In a robot's wrist two equal mitre gears, 20° teeth, meet at a right angle. Their backlash should be 0.04 mm, but the housings' tolerances add up to more than that. This part sets where one gear sits along its own axis.

- It lies between the gear's shoulder, 55 mm in diameter, and the inner ring of a bearing.
- Both sit on a 50 mm ground seat, and all three turn together.
- The nominal gap is 0.5 mm.
- The bearing's outer ring and seal must not be touched.
- The gap carries the bearing's clamping force and the gear's thrust.
- The same clamping force passes through a second bearing and a sleeve, nominally 10 mm long, which is lapped to length to set the preload of both bearings. The gear's shoulder and the wrist's head hold this stack at a fixed length.
- A shaft inside the gear carries a smaller mitre gear, also with 20° teeth, which moves along with this one. It meets an equal partner at a right angle with 0.04 mm of backlash, set by a shim of its own.
- It runs in grease and must be easy to swap while the wrist is on the bench.
- 30 wrists a year.

Moving one mitre gear along its axis by 0.1 mm changes the backlash by 2 × 0.1 × tan 20° × sin 45° = 0.05 mm. So the position has to be chosen within a few hundredths, and that is cheaper with a choice of sheet thicknesses than with tighter housings.

The part is a flat ring, nominally 0.5 mm thick. The fitter measures the mesh and puts in the thickness that brings it to 0.04 mm. Only then is the sleeve lapped: a ring 0.1 mm thicker needs a sleeve 0.1 mm shorter, or the bearings are overloaded, and a thinner ring needs a longer sleeve, or they run loose. Whoever swaps the ring later must match the sleeve again, and the smaller gear's shim too: a ring 0.1 mm thicker takes 0.05 mm from that pair's 0.04 mm of backlash and jams it, unless that shim is made 0.1 mm thinner. The bore is 50.2 mm, so it drops over the ground seat without binding. The outside is 55 mm, the same as the gear's shoulder: the clamping force has the full face to pass through, and the ring stays off the bearing's seal.

Stainless 304 shim stock comes rolled to close thickness and doesn't rust on the shelf. A laser cuts the ring from whichever sheet is needed.

The model, in build123d:

```python
"""Spindle gear shim."""

from build123d import *

MESH_SHIM = 0.5


class Turned(BasePartObject):
    """A body of revolution about z from (diameter, z) corners; a third figure chamfers that corner."""

    def __init__(self, *outline, mode=Mode.ADD):
        points = []
        for k, (d, z, *edge) in enumerate(outline):
            here = Vector(d / 2, 0, z)
            beside = [Vector(n[0] / 2, 0, n[1]) for n in (outline[k - 1], outline[(k + 1) % len(outline)])]
            points += [here + (n - here).normalized() * edge[0] for n in beside] if edge else [here]
        super().__init__(Solid.revolve(Face(Wire.make_polygon(points)), 360, Axis.Z), mode=mode)


outer = 55
inner = 50.2
height = MESH_SHIM

with BuildPart() as part:
    Turned((inner, 0), (outer, 0), (outer, height), (inner, height))

result = part.part
```
